- Links two crossed hip drives of a 55 kg walking robot: the first swings the leg forward, the second sideways.
- Datum: centre of the first drive's output face; x outward, y along the second drive, z up.
- First output, at x = 0: six M6 threads on a 58 mm circle, two of them level with its centre, 24 mm pilot, two 6 mm dowels 21 mm above and 22 mm below centre.
- Second drive: a 112 mm barrel on the axis x 68, z -41, from y = -40 to 40. Its output at y = -40 has the same bolt face. A bearing trunnion sticks out at the other end.
- A separate bearing cheek closes that end. It seats at y = 41 with M5 screws at x 5.5, z ±15 and 6 mm dowels at z ±26.
- A cover takes two M3 screws on the output side, at x 19, z -12 and x 21, z -28.
- Peaks: 330 N m about x, 230 N m about y.
- 100 a year.

The second drive has a pilot at one end and a trunnion at the other, so it cannot slide into a closed fork. The yoke is therefore an angle: a base on the first output and one cheek on the second. The bearing cheek bolts on afterwards.

The base is 11 mm thick. The barrel's edge lies at 68 - 56 = 12 mm, but 9 mm below the base, so the gap at the base's lower corner is √(57² + 9²) - 56 = 1.7 mm. The 6 mm high M6 heads stand 0.5 mm out of their counterbores and clear the barrel by 1.5 mm. The same 11 mm puts 2.5 mm of metal each side of the 6 mm dowels in its edge.

The drive cheek is 12 mm thick with a 36 mm end radius. The screw counterbores reach 29 + 5.5 = 34.5 mm from the axis, so 1.5 mm remains outside them. At 330 N m each M6 in the base carries 330/(6 × 0.029) = 1.9 kN, shared with the two dowels.

I mill it from a block of 7075-T6, the inside of the angle first. The dowel holes for the loose cheek are held to 0.02 mm position, so both bearings line up.

CAD program (FreeCAD, mm):

```python
"""Hip yoke."""

import math
import FreeCAD as App
import Part
from FreeCAD import Vector

HIP_ROLL_Z = 834
HIP_Z = 875
HIP_X = 83
LEG_X = 151
HIP_OUT = LEG_X - HIP_X
HIP_DROP = HIP_Z - HIP_ROLL_Z
PITCH = {2: 0.4, 3: 0.5, 4: 0.7, 5: 0.8, 6: 1, 8: 1.25}
CLEARANCE = {2: 2.4, 3: 3.4, 4: 4.5, 5: 5.5, 6: 6.6, 8: 8.4}
COUNTERBORE = {3: 6.4, 4: 7.6, 5: 9.5, 6: 11, 8: 15}
LEAD_IN = 0.3
DOWEL_GRIP, DOWEL_SLIP = 0.02, 0.02  # a dowel's hole is reamed under size in the piece that keeps it, and over size in the piece that comes off
COVER_THREAD = 7
NOSE = 1
BOLTS = 6
PORT_ANGLE = 30

LARGE = dict(pilot=24, out_circle=58, out_screw=6, out_seat=5.5, dowel=6, cup_circle=42)
LARGE_HALF = 40
HIP_BASE, HIP_BASE_H, HIP_CHEEK, HIP_CHEEK_R, HIP_CHEEK_SCREW = 11, 64, 12, 36, 15
HIP_DOWEL, HIP_DOWEL_L, HIP_DOWEL_AT = 6, 18, 26
HIP_CAP_SCREWS = [(19, -12), (21, -28)]
X, Y, Z = Vector(1, 0, 0), Vector(0, 1, 0), Vector(0, 0, 1)


def polar(r, angle):
    return r * math.cos(math.radians(angle)), r * math.sin(math.radians(angle))


def circle_of(d, count=BOLTS, start=0):
    return [polar(d / 2, start + k * 360 / count) for k in range(count)]


def belt(wheels, y):
    """The outline of a belt laid anticlockwise round circles (x, z, r) at a station y; an r of 0 is a corner."""
    def rim(wheel, way):
        u, v, r = wheel
        return Vector(u + r * math.sin(way), y, v - r * math.cos(way))

    following = wheels[1:] + wheels[:1]
    ways = []
    for (u, v, r), (p, q, s) in zip(wheels, following):
        ways.append(math.atan2(q - v, p - u) - math.asin((s - r) / math.hypot(p - u, q - v)))
    edges = []
    for wheel, after, way, turned in zip(wheels, following, ways, ways[1:] + ways[:1]):
        edges.append(Part.LineSegment(rim(wheel, way), rim(after, way)).toShape())
        if after[2] > 0:
            middle = way + (turned - way) % (2 * math.pi) / 2
            edges.append(Part.Arc(rim(after, way), rim(after, middle), rim(after, turned)).toShape())
    return Part.Face(Part.Wire(edges))


def drill(spots, way, d, depth, start=0):
    return [Part.makeCylinder(d / 2, depth - start, spot + way * start, way) for spot in spots]


def tap(spots, way, size, depth):
    """Blind threads, with the core hole three pitches deeper."""
    return (drill(spots, way, size, depth)
            + drill(spots, way, round(size - PITCH[size], 1), depth + 3 * PITCH[size]))


def counterbore(spots, way, size, seat, depth):
    """Screw holes from the mating face outward; the heads bear at seat."""
    return drill(spots, way, CLEARANCE[size], seat) + drill(spots, way, COUNTERBORE[size], depth, seat)


def lead_in(spot, way, d, size=LEAD_IN):
    return [Part.makeCone(d / 2 + size, d / 2, size, spot, way)]


def on(plane, points, z=0):
    return [plane.multVec(Vector(u, v, z)) for u, v in points]


def dowel_spots(m):
    """The two dowels of an output stand at different radii, so that a link fits one way only."""
    return [polar(m["cup_circle"] / 2 + k, PORT_ANGLE + 180 * k) for k in (0, 1)]


def output_seat(plane, m, depth):
    """Where a link meets a module's output: pilot bore, which passes the cable, bolt circle and dowel holes."""
    way = plane.Rotation.multVec(Vector(0, 0, -1))
    return (drill([plane.Base], way, m["pilot"], depth)
            + lead_in(plane.Base, way, m["pilot"])
            + counterbore(on(plane, circle_of(m["out_circle"])), way, m["out_screw"], m["out_seat"], depth)
            + drill(on(plane, dowel_spots(m)), way, m["dowel"] + DOWEL_SLIP, depth))


def dowel_seats(spots, way, d, depth, fit=-DOWEL_GRIP):
    """Blind holes for dowels, drilled deeper than they are reamed."""
    return drill(spots, way, d + fit, depth) + drill(spots, way, d - 0.2, depth + 2)


def seat(origin, inward, port):
    """A module's plane: its output face, the way into it, and the way that one cable port looks."""
    x_dir = App.Rotation(inward, -PORT_ANGLE).multVec(port)
    return App.Placement(origin, App.Rotation(x_dir, inward.cross(x_dir), inward, "ZXY"))


HIP_SEAT = seat(Vector(0, 0, 0), X * -1, Z)
HIP_ROLL_SEAT = seat(Vector(HIP_OUT, -LARGE_HALF, -HIP_DROP), Y, Z)
HIP_CAP_SPOTS = [Vector(x, -LARGE_HALF - HIP_CHEEK, z) for x, z in HIP_CAP_SCREWS]


def hip_cheek_outline():
    return belt([(0, HIP_BASE_H / 2, 0), (0, -HIP_BASE_H / 2, 0), (HIP_OUT, -HIP_DROP, HIP_CHEEK_R), (HIP_BASE, HIP_BASE_H / 2, 0)],
                -LARGE_HALF - HIP_CHEEK)


def hip_cheek_spots(apart):
    return [Vector(HIP_BASE / 2, LARGE_HALF + NOSE, s * apart) for s in (-1, 1)]


cheek = hip_cheek_outline().extrude(Y * HIP_CHEEK)
base = Part.makeBox(HIP_BASE, 2 * LARGE_HALF + NOSE, HIP_BASE_H, Vector(0, -LARGE_HALF, -HIP_BASE_H / 2))
yoke = cheek.fuse(base).removeSplitter()

holes = output_seat(HIP_SEAT, LARGE, HIP_BASE)
holes += output_seat(HIP_ROLL_SEAT, LARGE, HIP_CHEEK)
holes += tap(hip_cheek_spots(HIP_CHEEK_SCREW), Y * -1, 5, 11)
holes += dowel_seats(hip_cheek_spots(HIP_DOWEL_AT), Y * -1, HIP_DOWEL, HIP_DOWEL_L / 2)
holes += tap(HIP_CAP_SPOTS, Y, 3, COVER_THREAD)
for hole in holes:
    yoke = yoke.cut(hole)

result = yoke
Part.show(result)
```
